Two identical pieces, joined at the middle of roof and floor, form the walls of a vacuum drying chamber. Design that piece; we need 3,000 a year.

The chamber is 419 wide, 356 high and 368 deep inside. With y counted back from the cabinet's front face, it runs from y -8 to 360.

- A flat back closes it at y 360.
- A gasket is pushed over the front edge, down to y -0.5. A seat flange surrounds the wall from there to y 4.5.
- Stiffening frames, 32 wide, surround it at y 108 and 240. Heater bands lie before, between and behind them.
- Shelf rails lie flat on the side walls, from 106 mm above mid-height to 126 mm below it.

Outside air presses with 0.101 MPa while the wall is at 260 °C. Shut off, the chamber may gain no more than 4 kPa in 24 hours. Water and ethanol vapour meet the inside, which must wipe clean.

The wall must hold off one bar while hot, stay tight and resist vapour. I use 3 mm stainless steel 304, laser cut, bent, TIG welded and polished.

- **Thickness.** The widest strip without support lies between the rear frame and the back: 360 - 256 = 104 mm. Clamped at its edges it sees 0.101 x 104² / (2 x 3²) = 61 MPa, against a yield near 127 MPa at 260 °C. With 2 mm it would see 137 MPa and yield.
- **A U with two bends.** It stays open on one side, so the brake's tool can get in and out. Turned round, the same piece makes the other half.
- **Seams between the halves.** They run straight, away from the bends, where a torch can follow them.
- **Corner radius 40 mm inside.** A cloth reaches all of it. The side walls keep 356 - 80 = 276 mm of flat height, enough for all the rails.

The part in build123d (millimetres):

```python
"""Chamber half."""

from build123d import *

CHAMBER_W, CHAMBER_H, CHAMBER_D, CHAMBER_R = 419, 356, 368, 40
WALL = 3
RIM = 8
WALL_X, WALL_Z, BACK_Y = CHAMBER_W / 2 + WALL, CHAMBER_H / 2 + WALL, CHAMBER_D - RIM
plane = Plane.XZ
outside = [(0, -WALL_Z), (WALL_X, -WALL_Z), (WALL_X, WALL_Z), (0, WALL_Z)]
t = WALL
start = -BACK_Y
end = RIM
bend = CHAMBER_R

outside = [Vector(corner) for corner in outside]
inward = [Vector(0, 0, t).cross((b - a).normalized()) for a, b in zip(outside, outside[1:])]
inside = [corner + a + b for corner, a, b in zip(outside, [Vector(), *inward], [*inward, Vector()])]
with BuildPart() as sheet:
    with BuildSketch(plane.offset(start)) as section:
        Polygon(*outside, *inside[::-1], align=None)
        for a, b, *corners in zip(inward, inward[1:], inside[1:], outside[1:]):
            for corner, radius in zip(corners if a.cross(b).Z > 0 else corners[::-1], (bend or t, (bend or t) + t)):
                fillet(section.vertices().filter_by(lambda v: Vector(v) == corner), radius)
    extrude(amount=end - start, dir=plane.z_dir)

result = sheet.part
```
